This part closes one leg of a right-angle busway housing on its wide face, and also carries heat and earth current. Measured from the crossing of the legs' centre lines, it lies on two side rails that bear 12 to 42 mm either side of the centre line, meets the other leg's cover on the 45° diagonal, and ends at a metal end wall 225 mm out, which it must not touch. An end bracket 115 mm wide and 21 mm high sits on its outer face, held by two M6 bolts 208 mm out and 49 mm off centre; M10 hanger rods pass 172 mm out and 48 mm off centre on both sides. The housing is 125 mm wide and 103 mm high, with the rails taking 55 mm of that. In a fault each rail pulls on this cover with 1.9 kN, in opposite directions. It hangs indoors, and 4,000 are needed a year.

The section is constant along the leg, so I extrude it in 6063-T6, which conducts heat and earth current well, and saw one end at 45°. A 3 mm web lies on the rails. Its 2 mm lips rise 24 mm from the rails' plane, half of the 48 mm that the rails leave, and drop 4 mm below it as a drip edge.

Four self-piercing rivets, two to each rail, carry 950 N apiece on average. They need no holes and drag the cover's metal into the rail, which makes the earth bond through the paint.

An M6 thread in 3 mm would have only three turns, so the bracket's bolts get 8.75 mm holes for clinch nuts. The rods pass through slots 11 x 16 mm, long across the leg so that they can stand clear of the rail. The far end stops at 224 mm, 1 mm short of the wall. A 1.5 mm chamfer along the mitre takes the weld.

CAD program (OpenSCAD, mm):

```openscad
// Cover half A.

$fn = 96;

WIDTH = 125;
HEIGHT = 103;
LEG = 225;  // corner to the end wall, which the rails and the end bracket meet
COVER_END = LEG - 1;  // the cover stops short, so that it can't hold the end wall off the bracket
WALL = 3;  // cover web and rail flanges
EDGE_R = 0.5;  // corners of the extrusions
BAR_W = 50;
SLEEVE_T = 0.5;  // four layers of film
PACK_H = BAR_W + 2 * SLEEVE_T;
EDGE_GAP = 2;
RAIL_H = PACK_H + 2 * EDGE_GAP;
COVER_H = (HEIGHT - RAIL_H) / 2;
LIP_T = 2;
DRIP_H = 4;
BEAD_W = 4;
// chamfer along the mitre
WELD_PREP = 1.5;
WELD_PREP_END = 51;
PREP_OFFSET = 0.5;
// an M10 hanger rod passes beside the rail
SLOT_L = 16;
SLOT_W = 11;
SLOT_X = 172;
SLOT_Y = 46;
COVER_SLOTS = [for (side = [-1, 1]) [SLOT_X, side * SLOT_Y]];
RIVET_D = 5.3;
RIVET_HEAD = 7.8;
RIVET_Y = 27.5;
// the cover's metal, which the rivet drags into the flange
DRAG_D = 10;
DRAG_END_D = 6;
DRAG_H = 2;
OUTER_RIVETS = [5, SLOT_X];
INNER_RIVETS = [70, SLOT_X];
BOLT_X = -17;
BOLT_Y = 49;
CLINCH_HOLE = 8.75;  // a tapped web would give the earth bond only 3 turns, so clinch nuts are added
COVER_BOLTS = [for (side = [-1, 1]) [LEG + BOLT_X, side * BOLT_Y]];

eps = 0.01;

// A web between two lips: tall and beaded on the outside, a short drip edge toward the rails.
module cover_section() {
    offset(r = EDGE_R) offset(r = -2 * EDGE_R) offset(delta = EDGE_R)
        union() {
            translate([-WIDTH / 2, 0]) square([WIDTH, WALL]);
            for (m = [0, 1]) mirror([m, 0]) {
                translate([WIDTH / 2 - LIP_T, -DRIP_H]) square([LIP_T, COVER_H + DRIP_H]);
                translate([WIDTH / 2 - BEAD_W, COVER_H - LIP_T]) square([BEAD_W, LIP_T]);
            }
        }
}

// The elbow's side of the diagonal that holds a leg along +x.
module mitre(hand = 1) {
    linear_extrude(4 * COVER_H, center = true)
        polygon([
            [-WIDTH, -hand * WIDTH],
            [COVER_END + WIDTH, -hand * WIDTH],
            [COVER_END + WIDTH, hand * WIDTH],
            [WIDTH, hand * WIDTH]
        ]);
}

function cover_rivets(hand) = concat(
    [for (x = OUTER_RIVETS) [x, -hand * RIVET_Y]],
    [for (x = INNER_RIVETS) [x, hand * RIVET_Y]]
);

// The chamfer's axis lies just beyond the mitre.
module weld_prep(hand) {
    depth = WELD_PREP + PREP_OFFSET / 2;
    rotate([0, 0, hand * 45])
        hull()
            for (end = [-1, 1])
                translate([end * WELD_PREP_END * sqrt(2), hand * PREP_OFFSET, WALL - depth])
                    cylinder(r1 = PREP_OFFSET / 2, r2 = WELD_PREP + PREP_OFFSET + eps, h = depth + eps);
}

// As it is before riveting.
module cover_blank(hand) {
    difference() {
        intersection() {
            translate([-WIDTH, 0, 0])
                rotate([90, 0, 90])
                    linear_extrude(COVER_END + WIDTH) cover_section();
            mitre(hand);
        }
        translate([0, 0, -eps]) linear_extrude(WALL + 2 * eps) {
            for (p = COVER_SLOTS) translate(p)
                hull()
                    for (end = [-1, 1])
                        translate([0, end * (SLOT_L - SLOT_W) / 2]) circle(d = SLOT_W);
            for (p = COVER_BOLTS) translate(p) circle(d = CLINCH_HOLE);
        }
        weld_prep(hand);
    }
}

// What a rivet draws down from the cover's underside.
module dragged() {
    translate([0, 0, -DRAG_H]) cylinder(d1 = DRAG_END_D, d2 = DRAG_D, h = DRAG_H);
    // root in the web
    translate([0, 0, -eps / 10]) cylinder(d = DRAG_END_D, h = WALL / 2);
}

// As set: flush in the cover.
module rivet() {
    rotate_extrude()
        polygon([
            [0, -DRAG_H - eps],
            [RIVET_D / 2, -DRAG_H - eps],
            [RIVET_D / 2, WALL - (RIVET_HEAD - RIVET_D) / 2],
            [RIVET_HEAD / 2, WALL],
            [RIVET_HEAD / 2, WALL + eps],
            [0, WALL + eps]
        ]);
}

hand = 1;

difference() {
    union() {
        cover_blank(hand);
        for (p = cover_rivets(hand)) translate(p) dragged();
    }
    for (p = cover_rivets(hand)) translate(p) rivet();
}
```
